- Closes the nose of a router spindle that works downwards in wood dust, and holds the front bearings' outer rings in place.
- All positions run rearward from the bearing housing's front face.
- Housing: 35 mm bore, with four M3 threads on a 48 mm circle. Heads of other screws lie in 8 mm recesses on a 69 mm circle and must stay reachable.
- Bearing outer ring: front face at 5 mm, flat from 31 to 35 mm diameter.
- Parts turning inside at 24,000 rpm: shaft, 15.7 mm, forward of -4; locknut, 26 mm, from -4 to 2; seal ring, 30.6 mm, from 2 to 4.2.
- These can shift 0.2 mm forwards under a hard pull. A rubbing seal would overheat.
- A spanner grips the shaft forward of -8.5 mm.
- One for each spindle, 3,000 a year.

With no rubbing seal allowed, the bore follows the turning parts in three steps: 16.1, 26.4 and 31 mm. Each leaves 0.2 mm radially. The steps stand 0.5 mm in front of the locknut and seal ring, so a 0.2 mm shift can't make them touch. Dust has to turn four corners to get in.

A spigot of 34.97 mm centres the cover in the housing and presses on the outer ring. The rim stays 0.4 mm off the housing's face; if it seated there first, the bearings would be loose.

The rim is 58.5 mm across, inside the neighbouring screw recesses, and ends at -6.5 mm, clear of the spanner. Four M3 heads sink 4 mm deep.

The loads are small, so aluminium will do. It is turned from bar, with spigot and steps in one chucking, since the narrow gaps depend on their being concentric.

CAD program (build123d, mm):

```python
"""Front cover."""

from math import cos, dist, radians, sin
from build123d import *

CLEARANCE = {2.5: 2.9, 3: 3.4, 4: 4.5}  # screw holes
SLIP = 0.03  # play of a centring spigot
FRONT_BORE, FRONT_D, FRONT_W, *_ = FRONT_BEARING = (17, 35, 10, 5.2, 13)  # 7003C
COVER_AT = -6.5
PAIR_AT = 5
NOSE_D = 15.7
LOCKNUT_AT = -4
GAP, END_GAP = 0.2, 0.5
RING_D = 30.6
RING_L = 3
LOCKNUT_D = 26
RING_AT = PAIR_AT - RING_L
COVER_D, COVER_CIRCLE, COVER_SINK_D, COVER_SINK = 58.5, 48, 6.5, 4
COVER_GAP = 0.4  # under the rim, so that the spigot clamps the outer rings
COVER_OUTSIDE = [(COVER_D, COVER_AT, 0.5), (COVER_D, -COVER_GAP), (FRONT_D - SLIP, -COVER_GAP), (FRONT_D - SLIP, PAIR_AT, 0.2)]
COVER_BORE = [(NOSE_D + 2 * GAP, COVER_AT, 1), (NOSE_D + 2 * GAP, LOCKNUT_AT - END_GAP),
              (LOCKNUT_D + 2 * GAP, LOCKNUT_AT - END_GAP), (LOCKNUT_D + 2 * GAP, RING_AT - END_GAP),
              (RING_D + 2 * GAP, RING_AT - END_GAP), (RING_D + 2 * GAP, PAIR_AT)]


def circle(diameter, angles):
    """Points on a circle about the axis."""
    return [(diameter / 2 * cos(radians(a)), diameter / 2 * sin(radians(a))) for a in angles]


COVER_HOLES = circle(COVER_CIRCLE, range(45, 360, 90))


def chamfered(outline):
    """A closed outline as (radius, z) points, with its chamfers cut."""
    corners = [(p[0] / 2, p[1]) for p in outline]
    points = []
    for k, (corner, given) in enumerate(zip(corners, outline)):
        if len(given) == 2:
            points.append(corner)
            continue
        for other in (corners[k - 1], corners[(k + 1) % len(corners)]):
            points.append(tuple(a + (b - a) * given[2] / dist(corner, other) for a, b in zip(corner, other)))
    return points


def section(outside, bore=None):
    """Half section of a turned piece, solid if it has no bore."""
    bore = bore or [(0, outside[0][1]), (0, outside[-1][1])]
    with BuildSketch(Plane.XZ) as half:
        Polygon(*chamfered(bore + outside[::-1]), align=None)
    return half.sketch


def on_face(z, points, front=False):
    """Places for holes in a face that looks to the rear, or to the front."""
    return [Location((x, y, z), (180 if front else 0, 0, 0)) for x, y in points]


with BuildPart() as cover:
    revolve(section(COVER_OUTSIDE, COVER_BORE), Axis.Z)
    with Locations(*on_face(COVER_AT, COVER_HOLES, front=True)):
        CounterBoreHole(CLEARANCE[3] / 2, COVER_SINK_D / 2, COVER_SINK)

result = cover.part
```
